Where a drone's leg meets its skid, two carbon tubes cross at a right angle and need a joint.

Origin on the skid's axis, x along the skid, z up the leg.
- Skid: 18 mm tube that runs straight through.
- Leg: 18 mm tube with a 1 mm wall, ending at z = 17.5.
- The ground lies 13 mm from the skid's axis, and the leg leans 20 degrees from vertical. Your part must not touch the ground before the skid's foam does.

A hard landing pushes up with 118 N at each joint. The tubes may not be drilled, and either must come out with hand tools after a crash. It sees sun, dew and stones. 80 pieces a year; there's no money for a mould.

Two crossed bores, a slit and captive nuts make an awkward milling job and a costly mould. Printed in PA12 powder they cost nothing extra, and nylon takes knocks from stones.

The skid passes through a barrel 23 mm in diameter and 32 long. Its 11.5 mm radius stays 1.5 mm off the ground. The leg stands 24.5 mm deep in a 22.4 mm neck that ends at z = 42. Both seats are 18.1 mm.

One 1.2 mm slit runs up through barrel and neck, so bolts can close both. Two M3 bolts at x = ±13 pinch the leg. A third crosses at z = 13.4, in the space between skid and leg end, and pinches the skid without drilling either tube. Hexagonal pockets hold the lock nuts, so one key is enough.

In a landing the leg's end bears on the seat's floor: 118 x cos 20 = 111 N on 53 mm² is about 2 MPa.

The part in CadQuery (millimetres):

```python
"""Tee."""

import math

import cadquery as cq

M3_CLEAR = 3.4
LEAD_IN = 0.5
SPOT_D = 6
LEG_D = 18
LEG_FOOT = 17.5
TEE_D, TEE_L, TEE_H, TEE_NECK_D, PRINT_SEAT_D, PRINT_SLIT = 23, 32, 42, 22.4, 18.1, 1.2
TEE_EAR, TEE_EAR_X, TEE_BOLT_Z, TEE_BOLT_SEAT, BOLT_SUNK = (8, 9), 13, 13.4, 5.5, 1
NUT_POCKET = 5.7


def mirrored(half):
    """An outline from its right half, given top to bottom."""
    return [(-a, b) for a, b in half] + half[::-1]


def cut_bolt_way(body, origin, seat):
    """A bolt's way through a printed clamp: its head bears at +seat, its nut lies in a hexagon at -seat."""
    side = cq.Workplane("XZ", origin=origin)
    shank = side.circle(M3_CLEAR / 2).extrude(TEE_D, both=True)
    head = side.workplane(offset=seat).circle(SPOT_D / 2 + 0.1).extrude(TEE_D)
    pocket = side.workplane(offset=-seat).polygon(6, NUT_POCKET / math.cos(math.pi / 6)).extrude(-TEE_D)
    return body.cut(shank).cut(head).cut(pocket)


TEE_BOLTS = [((x, 0, TEE_H - TEE_EAR[0] / 2), TEE_EAR[1] / 2 - BOLT_SUNK) for x in (-TEE_EAR_X, TEE_EAR_X)]
TEE_BOLTS += [((0, 0, TEE_BOLT_Z), TEE_BOLT_SEAT)]

neck = cq.Workplane("XY").circle(TEE_NECK_D / 2).extrude(TEE_H)
ears = (
    cq.Workplane("XY", origin=(0, 0, TEE_H - TEE_EAR[0] / 2))
    .box(2 * TEE_EAR_X + TEE_EAR[0] + 1, TEE_EAR[1], TEE_EAR[0])
    .edges("|Y")
    .fillet(3)
)
web = (
    cq.Workplane("XZ")
    .polyline(mirrored([(TEE_EAR_X, TEE_H - TEE_EAR[0] + 1), (LEG_D / 2, TEE_H / 2)]))
    .close()
    .extrude(TEE_EAR[1] / 2, both=True)
)

tee = (
    cq.Workplane("YZ", origin=(-TEE_L / 2, 0, 0))
    .circle(TEE_D / 2)
    .extrude(TEE_L)
    .edges("%CIRCLE")
    .chamfer(1)
    .union(neck)
    .union(ears)
    .union(web)
)
for plane, origin, depth in (
    ("YZ", (TEE_L / 2, 0, 0), TEE_L),
    ("ZY", (-TEE_L / 2, 0, 0), TEE_L),
    ("XY", (0, 0, TEE_H), TEE_H - LEG_FOOT),
):
    tee = (
        tee.copyWorkplane(cq.Workplane(plane, origin=origin))
        .pushPoints([(0, 0)])
        .cskHole(PRINT_SEAT_D, PRINT_SEAT_D + 2 * LEAD_IN, 90, depth)
    )
tee = tee.cut(cq.Workplane("XY").box(2 * TEE_L, PRINT_SLIT, TEE_H, centered=(True, True, False)))
for origin, seat in TEE_BOLTS:
    tee = cut_bolt_way(tee, origin, seat)

result = tee
```
